A cordless laboratory instrument charges in a stand whose sprung pins touch two bare contacts on its back. This is one such contact; it carries the current from the outside to the circuit board.

Measured from the board's rear face, outward:
- the board is 1 mm thick, with a plated hole of 2.2 mm, and the contact is soldered there;
- a plastic guide surrounds it from 8.8 to 18.8 mm, with a bore of 2.3 mm at the outer end and 2.5 mm at the inner; it is slipped over the contact after soldering;
- the stand's pin meets the end at 22 mm and pushes along the axis, at every docking. The solder should not take that push.

Current is about 50 mA at 6 V. The end is wiped with 70% ethanol and must stay bright and conductive. We need 20,000 a year.

The contact is a plain pin with one collar. At 20,000 a year I head it from 2 mm brass wire: the collar, 3.2 mm across and 1 mm thick, uses 2.6 mm of wire, or 1.3 diameters, which one blow can upset without buckling.

The collar sits on the board's rear face and takes the stand's push, so the solder is not loaded by it. The tail is 2 mm long, which leaves 1 mm beyond the board for the solder fillet. The pin reaches 22 mm the other way and has 0.15 mm of clearance a side in the tight end of the guide.

Both ends are chamfered, the tail to find its hole and the outer end to enter the guide. Brass conducts far more than 50 mA at this size, but tarnishes, so the pin is gold-plated over a layer of nickel, which keeps the brass's zinc and copper from creeping through the gold and dulling it.

The part in build123d (millimetres):

```python
"""Stand contact."""

from build123d import *

BOARD_TOP, BOARD_T = -7.5, 1
BOARD_BACK = BOARD_TOP - BOARD_T
CONTACT_D = 2
CONTACT_Z = -30.5
CONTACT_COLLAR = (3.2, 1)
CONTACT_TAIL = BOARD_T + 1


def contact_profile():
    r, (d, h), end = CONTACT_D / 2, CONTACT_COLLAR, BOARD_BACK - CONTACT_Z
    return [(0, -CONTACT_TAIL), (r - 0.2, -CONTACT_TAIL), (r, 0.3 - CONTACT_TAIL), (r, 0), (d / 2, 0), (d / 2, h), (r, h), (r, end - 0.3), (r - 0.3, end), (0, end)]


origin = 0
points = contact_profile()

with BuildPart() as body:
    with BuildSketch(Plane.XZ) as section:
        Polygon(*[(r, z - origin) for r, z, *_ in points], align=None)
        for r, z, radius in (p for p in points if len(p) == 3):
            fillet(section.vertices().sort_by_distance((r, z - origin))[0], radius)
    revolve(axis=Axis.Z)

result = body.part
```
